A spraying robot's head carries a depth camera on a small metal shelf. This part lies between the two and protects the camera's underside and back. Five a year.

Measure from the axis of the camera's tripod thread, at the shelf's top.

- Camera: 26 mm deep, 124 wide, 29 high, 116 g. Its 1/4-20 thread is central and 7 deep. Its rear edges are rounded by 6.
- Its 4.5 mm lead leaves the underside 52 mm to the right of the axis.
- Shelf: 3 mm thick, 47 wide, front edge 15 ahead of the axis. A 10 mm long tripod screw comes up through it and needs at least 4 mm of thread in the camera.
- Two upright plates stand behind, with their front edges 18 mm behind the axis.
- The camera must not twist more than 2° against this part if its screw loosens.
- The head rolls and pitches outdoors, among leaves and spray.

The screw sets the floor's thickness. Of its 10 mm, the shelf takes 3, and a 2 mm floor leaves 5 in the camera. The part is an L section in PA12, printed from powder, since five a year justify no mould.

The floor runs 2 mm past the camera at the front and at both ends. The back wall is also 2 mm thick and rises to 35 mm, 4 above the camera's top. It stands 1 mm behind the camera. The flat of the camera's back reaches 56 mm to each side, so a loose camera touches the wall after about 1° of twist. The wall's rear face lies 16 mm behind the axis and clears the upright plates by 2.

A 6.8 mm hole passes the tripod screw. A 12 mm hole, 52 mm to the right, lets the lead drop straight down beside the shelf.

The part in build123d (millimetres):

```python
"""Camera cradle."""

from build123d import *

CAMERA = (26, 124, 29)
CRADLE_T = 2
CAMERA_LEAD = -52


def span(u0, u1, v0, v1, radius=0, mode=Mode.ADD):
    """A rectangle between two pairs of coordinates."""
    with Locations(((u0 + u1) / 2, (v0 + v1) / 2)):
        return RectangleRounded(abs(u1 - u0), abs(v1 - v0), radius, mode=mode) if radius else Rectangle(abs(u1 - u0), abs(v1 - v0), mode=mode)


def circles(d, points, mode=Mode.SUBTRACT):
    with Locations(*points):
        Circle(d / 2, mode=mode)


deep, wide, high = CAMERA
back = -deep / 2 - 1
with BuildPart() as cradle:
    with BuildSketch(Plane.XZ):
        span(back, deep / 2 + 2, 0, CRADLE_T)
        span(back - CRADLE_T, back, 0, high + 6)
    extrude(amount=wide / 2 + 2, both=True)
    with BuildSketch():
        circles(6.8, [(0, 0)], Mode.ADD)
        circles(12, [(0, CAMERA_LEAD)], Mode.ADD)
    extrude(amount=CRADLE_T, mode=Mode.SUBTRACT)

result = cradle.part
```
